On top of a robot's spray unit a small motor and a moving valve stick out through the flat roof, and they need a cover against rain, knocks and a hand leaning on it with 200 N. From the centre of the roof opening, which is 82 mm wide and 80 mm deep, the motor fills 21 mm to each side and from 3 mm behind to 39 mm ahead, up to 52.5 mm above the roof, with a plug out to 37 mm at the right; the valve rises 32 mm above the roof and reaches 32.5 mm behind. M3 threads lie under the roof at 54 mm to the sides and 33 mm fore and aft, motor and valve are splash-proof themselves, and 200 are made a year.

A box with sloping top edges can be folded from one piece of 1.5 mm 5052 sheet, so it needs no mould, and powder coat protects it.

It is 92 × 84 mm outside. That covers the opening and leaves 1.5 mm ahead of the motor, its closest point. The upright walls reach 59 mm before the 14 mm, 45 degree slopes begin; the motor ends at 52.5 mm, so the slopes don't cut into its space. The top is at 73 mm. The slopes shed water and take away the sharp upper edges.

Two feet, 14 mm long and 80 mm wide, turn outward at the sides and carry the 200 N to the roof. Four 3.4 mm holes match the threads. The front and rear walls end 1.5 mm above the roof, which is good enough over parts that are splash-proof.

The model, in CadQuery:

```python
"""Lift cap."""

import math
import cadquery as cq

SKIN_T = 1.5
SEAM, RELIEF = 0.4, 0.5  # root gap of a corner; two bends stop this short of it. Both are welded shut, and drawn without the bead
CLEAR = {3: 3.4, 4: 4.5, 5: 5.5, 6: 6.6}  # clearance holes
LIFT_CAP_HALF, LIFT_CAP_WALL, LIFT_CAP_CHAMFER, LIFT_CAP_FLANGE, LIFT_CAP_PITCH = (46, 42), 59, 14, 14, (108, 66)
BEND_R = SKIN_T  # inside radius
OUTER_R = BEND_R + SKIN_T
SETBACK = OUTER_R * math.tan(math.radians(22.5))  # from a sharp 45 degree corner to the start of its bend


def bend(x, z, start, end, half):
    """A bend about the line through (x, z) along Y, from one angle to another."""

    def spot(r, angle):
        return r * math.cos(math.radians(angle)), r * math.sin(math.radians(angle))

    middle = (start + end) / 2
    return (
        cq.Workplane("XZ", origin=(x, half, z))
        .moveTo(*spot(BEND_R, start))
        .lineTo(*spot(OUTER_R, start))
        .threePointArc(spot(OUTER_R, middle), spot(OUTER_R, end))
        .lineTo(*spot(BEND_R, end))
        .threePointArc(spot(BEND_R, middle), spot(BEND_R, start))
        .close()
        .extrude(2 * half)
    )


def side(x, y, foot):
    """The +X side of a cap: chamfer, wall and, if asked for, foot, with their bends."""
    # chamfer, narrowed at both hips by the metal's thickness and the seam
    slope = LIFT_CAP_CHAMFER * math.sqrt(2)
    hip = (SKIN_T * math.tan(math.radians(30)) + SEAM / 2) * math.sqrt(1.5)
    low, high = SETBACK, slope - SETBACK
    low_half = y - hip - low / math.sqrt(2)
    high_half = y - hip - high / math.sqrt(2)
    chamfer = (
        cq.Workplane(cq.Plane(origin=(x, 0, LIFT_CAP_WALL), xDir=(0, 1, 0), normal=(1, 0, 1)))
        .polyline([(-low_half, low), (low_half, low), (high_half, high), (-high_half, high)])
        .close()
        .extrude(-SKIN_T)
    )

    # wall
    bottom = SKIN_T + BEND_R if foot else SKIN_T
    wall = cq.Workplane(origin=(x - SKIN_T, 0, bottom)).box(
        SKIN_T, 2 * (y - SKIN_T) - SEAM, LIFT_CAP_WALL - SETBACK - bottom, centered=(False, True, False)
    )

    top_half = y - LIFT_CAP_CHAMFER - SETBACK - RELIEF
    body = (
        chamfer
        .union(bend(x - LIFT_CAP_CHAMFER - SETBACK, LIFT_CAP_WALL + LIFT_CAP_CHAMFER - OUTER_R, 45, 90, top_half))
        .union(bend(x - OUTER_R, LIFT_CAP_WALL - SETBACK, 0, 45, low_half))
        .union(wall)
    )
    if foot:
        plate = cq.Workplane(origin=(x + BEND_R, 0, 0)).box(
            LIFT_CAP_FLANGE - BEND_R, 2 * (y - 2), SKIN_T, centered=(False, True, False)
        )
        body = body.union(bend(x + BEND_R, bottom, 180, 270, y - 2)).union(plate)
    return body


x, y = LIFT_CAP_HALF
inset = LIFT_CAP_CHAMFER + SETBACK
cap = cq.Workplane(origin=(0, 0, LIFT_CAP_WALL + LIFT_CAP_CHAMFER - SKIN_T)).box(
    2 * (x - inset), 2 * (y - inset), SKIN_T, centered=(True, True, False)
)

footed = side(x, y, True)
plain = side(y, x, False)
for body, angle in ((footed, 0), (plain, 90), (footed, 180), (plain, 270)):
    cap = cap.union(body.rotate((0, 0, 0), (0, 0, 1), angle))

holes = cq.Workplane().rarray(*LIFT_CAP_PITCH, 2, 2).circle(CLEAR[3] / 2).extrude(SKIN_T)
result = cap.cut(holes)
```
